Needed: the side board of the middle tray in a cantilever sewing box. The box has a left and a right tray, each with a front and a back side, so 40,000 boards a year.

Take the middle of the board's lower edge as datum. Three links swing on the outer face, on 4 mm knurled steel sleeves at x = −54, 0 and +54 mm, height 33 mm. The sleeves are 15 mm long under a flat head that lies on the inner face, and must stand 6 mm out. A link loads its sleeve with up to 120 N when somebody leans on the open box.

End boards are 9 mm thick and 60 mm high, with fingers at heights 0–10, 20–30 and 40–50 mm. The plywood floor is 154 mm long and 3 mm thick, its underside at 4 mm; it stops 6 mm inside the outer faces. Another tray rests on the top edge. Low weight counts, because the user lifts the tray to open the box.

The pivots lie symmetrically about the middle, and I keep everything else symmetrical too. One board then fits front and back of both trays, with no left and right to mix up.

Pine is light, and 120 N on a 4 mm sleeve through 9 mm of wall is 3.3 N/mm² on average. But the link bears about 3 mm outside the wall, 7.5 mm from the middle of its thickness, and tilts the sleeve, so the pressure at the outer face rises to 3.3 × (1 + 6 × 7.5 / 9) = 20 N/mm². Pine takes about 27 N/mm² under so thin a pin, so the wall holds, but with no great margin. The 9 mm also follows from the sleeve: 15 mm less the 6 mm that stands out. Length is the floor's 154 mm plus 6 mm at each end, 166 mm. Height is 60 mm, level with the ends.

The board is sawn from planed strip. The router cuts three notches 9 mm deep into each end for the end boards' fingers, then a floor groove 3.5 mm wide and 3.5 mm deep, which leaves 5.5 mm of wood outside it. The three 3.9 mm seats are drilled in a jig, so that the pitch repeats from board to board and the links don't bind.

The model, in CadQuery:

```python
"""Middle side."""

from math import sqrt
import cadquery as cq

LENGTH = 335
TIER = 60
WALL = 9
STACK_GAP = 3
TRAY = (LENGTH - STACK_GAP) / 2
TRAY_X = (TRAY - LENGTH) / 2  # middle of the left stack
NOTCHES = 3
FINGER = TIER / (2 * NOTCHES)
EASE = 0.5  # eased edges
GLUE = 0.1  # glue line
FLOOR_Z = 4
GROOVE_W, GROOVE_DEPTH = 3.5, 3.5  # the floor groove takes plywood that is 0.4 over size
GROOVE_END_R, GROOVE_STOP = 6, 7.5  # it runs out in an arc inside the end walls' fingers
LINK_PITCH = 79
LINK_SPACING = 54
PIVOT_Z = 33  # height of the pivots in each tier
UPPER, LONG, LOWER = -1, 0, 1  # the three links of a face, from the end toward the handle
LINKS_ON = [(LONG, LOWER), (UPPER, LONG, LOWER), (UPPER, LONG)]  # base, middle tray, top tray
RUN = sqrt(LINK_PITCH**2 - TIER**2)  # the middle tray travels two of these, the top tray four
SLEEVE_SEAT = 3.9


def pivot_x(tier, link):
    """The pivots are centred on the middle tray, so its sides are alike and it fits either way round."""
    return TRAY_X + (tier - 1) * RUN + link * LINK_SPACING


def side_pivots(tier, hand=1):
    """One stack's pivots on a side wall, from the wall's middle; hand 1 has the outer end on the left, -1 on the right."""
    return [(hand * (pivot_x(tier, link) - (TRAY_X if tier else 0)), PIVOT_Z) for link in LINKS_ON[tier]]


def notch_heights(is_end):
    return [(2 * k + (1.5 if is_end else 0.5)) * FINGER for k in range(NOTCHES)]


def wall(length, is_end):
    """A finger-jointed, grooved board along x, its outer face at y = 0."""
    board = (
        cq.Workplane("XY")
        .box(length, WALL, TIER, centered=(True, False, False))
        .edges("|X")
        .fillet(EASE)
    )
    # the glued body's corners are sanded round
    body = (
        cq.Workplane("XY")
        .box(length, 2 * WALL, TIER, centered=(True, False, False))
        .edges("|Z")
        .fillet(EASE)
    )
    notches = (
        cq.Workplane("XZ")
        .pushPoints([(x, z) for x in (-length / 2, length / 2) for z in notch_heights(is_end)])
        .rect(2 * WALL, FINGER + GLUE)
        .extrude(-WALL)
    )
    groove = (
        cq.Workplane("XY", origin=(0, WALL - GROOVE_DEPTH + GROOVE_END_R, FLOOR_Z))
        .slot2D(length - 2 * GROOVE_STOP + 2 * GROOVE_END_R, 2 * GROOVE_END_R)
        .extrude(GROOVE_W)
    )
    return board.intersect(body).cut(notches).cut(groove)


length = TRAY
seats = side_pivots(tier=1)

holes = cq.Workplane("XZ").pushPoints(seats).circle(SLEEVE_SEAT / 2).extrude(-WALL)

result = wall(length, is_end=False).cut(holes)
```
